The stator of a 1.1 kW pump motor has 24 slots full of enamelled wire. Each slot must be closed toward the rotor.

- Radii are from the motor's axis. The slot's floor on the rotor side lies at 33.7 mm and is 5.05 mm wide. Both flanks open outward from it at 7.5°.
- A gap 2.4 mm wide in that floor leads to the bore at 32.5 mm. The rotor's surface runs at 32.2 mm.
- A film liner 0.25 mm thick covers the flanks but not the floor. It stands out 3 mm at each end of the 90 mm stack.
- The wires turn aside 3.5 mm beyond the stack.
- 76 wires of 0.8 mm share the 81 mm² inside the liner, at 230 V to the core.
- The piece slides in lengthwise with the coils and is then varnished.
- The motor runs continuously in a 40 °C room.
- 480,000 are needed a year.

A 0.8 mm wire could slip through the 2.4 mm gap and be rubbed bare by the rotor. A U of PET film stops that: its web covers the slot's steel floor and its legs lie inside the liner.

The legs are 3.2 mm high. Current would have to creep that far between leg and liner to reach the steel. They lean 7.5° like the flanks, so the wires press them against the liner.

The film is 0.35 mm thick. The section takes about 10 × 0.35 = 3.5 mm² of the slot, and the copper, 76 × 0.50 = 38 mm², then fills half of what is left.

At 96 mm long, the wedge ends level with the liner and 0.5 mm short of the turning wires.

One section all along lets it slide in endways and be sawn from formed strip. PET film is usually rated for about 130 °C, so a heat run must confirm the slot's temperature.

The part in build123d (millimetres):

```python
"""Slot wedge. A U of film that shuts the slot's mouth; its legs lap inside the liner's."""

from math import cos, radians, sin
from build123d import *

STACK_L = 90
SLOTS = 24
SLOT_R = 3.85
SLOT_FLANK = 9.9
LINER_T = 0.25
LINER_CUFF = 3
LINER_L, WEDGE_T, WEDGE_LAP = STACK_L + 2 * LINER_CUFF, 0.35, 3.2


def slot_outline(inset=0, flank=SLOT_FLANK, radius=SLOT_R, count=SLOTS):
    """A slot about the centre of its round end; the teeth between slots are parallel."""
    r, a = radius - inset, radians(180 / count)
    x, y = -r * sin(a), r * cos(a)
    mouth_x, mouth_y = x - flank * cos(a), y - flank * sin(a)
    with BuildSketch() as slot:
        with BuildLine():
            ThreePointArc((x, -y), (r, 0), (x, y))
            Polyline((x, y), (mouth_x, mouth_y), (mouth_x, -mouth_y), (x, -y))
        make_face()
    return slot.sketch


def wedge_outline():
    mouth = slot_outline().bounding_box().min.X
    with BuildSketch() as wedge:
        add(slot_outline(LINER_T))
        fillet(wedge.vertices().group_by(Axis.X)[0], 2 * WEDGE_T)
        offset(amount=-WEDGE_T, mode=Mode.SUBTRACT)
        split(bisect_by=Plane.YZ.offset(mouth + WEDGE_LAP), keep=Keep.BOTTOM)
    return wedge.sketch


with BuildPart() as wedge:
    extrude(wedge_outline(), LINER_L)

result = wedge.part
```
